At the back of the crawler the tether ends in a barrel, which must swing between standing up and lying level. Design what joins it to the hull. Zero is on the hull's flat back, in the middle, at the swivel's height.

The swivel's axis runs across, 82 mm behind the hull. The barrel has two ears, 8 to 16 mm either side of the middle, 26 mm wide and rounded about the axis. From 24 mm off the axis on, the barrel is a round body 40 mm across. Two pivot screws, M16 x 1.5 with a 12 mm pin, come in from the sides. Level must be a firm stop, and upright must be free to lean 18° further forward.

A 7 mm cable leaves the hull 14 mm below zero, through a gland whose 15 mm nut lies 7 to 17 mm behind the hull. It needs shelter, and a spanner must reach the nut afterwards. The hull's back reaches from 32 below to 24 above. A valve, 13 mm across, sits 43 mm to the right, 14 below. The tether pulls 1,500 N straight back, in grit and sewage. 200 a year.

I use a clevis milled from one aluminium block, since its cheeks, floor and flange then need no joints. A welded one would pull out of line just where the two threads must face each other.

The cheeks are 10 mm thick at the swivel, to give the M16 threads their length. The floor between them lies 13.1 mm under the axis, so the ears' flats land on it when the barrel is level. A trough 20 mm wide, sunk into that floor, shelters the cable.

Just behind the flange a window 37 mm wide goes right through, up and down, for the spanner on the gland's nut. It leaves 7.7 mm of each cheek, which sees only about 2 MPa of direct tension from 750 N.

The flange is 70 mm wide, so it misses the valve, and 6 mm thick. Its four M4 screws stand just outside the cheeks. The upper two lie nearer the pull and take some 470 N each. With that short lever the flange bends at only about 15 MPa.

The part in FreeCAD (millimetres):

```python
"""Tail socket. A clevis whose floor stops the barrel when level; the tail's lead lies sheltered in a trough between its cheeks.
x runs forward, y to the left and z up from the floor under the crawler's middle axle; the brief's zero lies at (-246, 0, 80)."""

import FreeCAD as App
import Part
from FreeCAD import Vector

AFT = Vector(-1, 0, 0)
SIDES = (1, -1)
CLEAR = {2: 2.4, 3: 3.4, 4: 4.5, 5: 5.5, 6: 6.6}  # ISO 273
WHEEL_R = 80
AXLE_Z = WHEEL_R
HULL_X0 = -246
FLANGE_T = 6
TAIL_X = -328
EAR_W = 26
CLEVIS_Y0 = 16.2
CLEVIS_Y1 = 26.2
SWIVEL_THREAD = 16
CLEVIS_Z0, CLEVIS_Z1, CLEVIS_END, LEAD_Z, CLEVIS_SCREWS = 52, 99, TAIL_X - 17, 66, [(s * 30.7, z) for s in SIDES for z in (58, 93)]
CLEVIS_FLOOR, LEAD_TROUGH, SPANNER_Y, SPANNER_L = AXLE_Z - EAR_W / 2 - 0.1, 10, 18.5, 24


def clevis_channel(y, z):
    """Runs from behind the clevis into the middle of the spanner window."""
    x0, x1 = CLEVIS_END - 20, HULL_X0 - FLANGE_T - SPANNER_L / 2
    return Part.makeBox(x1 - x0, 2 * y, CLEVIS_Z1 - z, Vector(x0, -y, z))


def spanner_window():
    """Open above and below, so that the gland's cap nut is tightened with the clevis bolted on"""
    corner = Vector(HULL_X0 - FLANGE_T - SPANNER_L, -SPANNER_Y, CLEVIS_Z0)
    box = Part.makeBox(SPANNER_L, 2 * SPANNER_Y, CLEVIS_Z1 - CLEVIS_Z0, corner)
    upright = [e for e in box.Edges if e.BoundBox.ZLength > 1]
    return box.makeFillet(6.5, upright)


flange = HULL_X0 - FLANGE_T
plate = Part.makeBox(FLANGE_T, 70, CLEVIS_Z1 - CLEVIS_Z0, Vector(flange, -35, CLEVIS_Z0))
clevis = Part.makeBox(flange - CLEVIS_END, 2 * CLEVIS_Y1, CLEVIS_Z1 - CLEVIS_Z0, Vector(CLEVIS_END, -CLEVIS_Y1, CLEVIS_Z0))
top_aft = [e for e in clevis.Edges if e.CenterOfMass.distanceToPoint(Vector(CLEVIS_END, 0, CLEVIS_Z1)) < 0.01]
clevis = clevis.makeFillet(17, top_aft)
socket = plate.fuse(clevis).removeSplitter()

for y, z in ((CLEVIS_Y0, CLEVIS_FLOOR), (LEAD_TROUGH, LEAD_Z - LEAD_TROUGH)):
    socket = socket.cut(clevis_channel(y, z))
socket = socket.cut(spanner_window())

socket = socket.cut(Part.makeCylinder(20 / 2, FLANGE_T + 1, Vector(HULL_X0, 0, LEAD_Z), AFT))
for y, z in CLEVIS_SCREWS:
    socket = socket.cut(Part.makeCylinder(CLEAR[4] / 2, FLANGE_T + 0.5, Vector(HULL_X0, y, z), AFT))
for s in SIDES:
    socket = socket.cut(Part.makeCylinder(SWIVEL_THREAD / 2, CLEVIS_Y1 - CLEVIS_Y0 + 3, Vector(TAIL_X, s * CLEVIS_Y1, AXLE_Z), Vector(0, -s, 0)))

result = socket.removeSplitter()
Part.show(result)
```
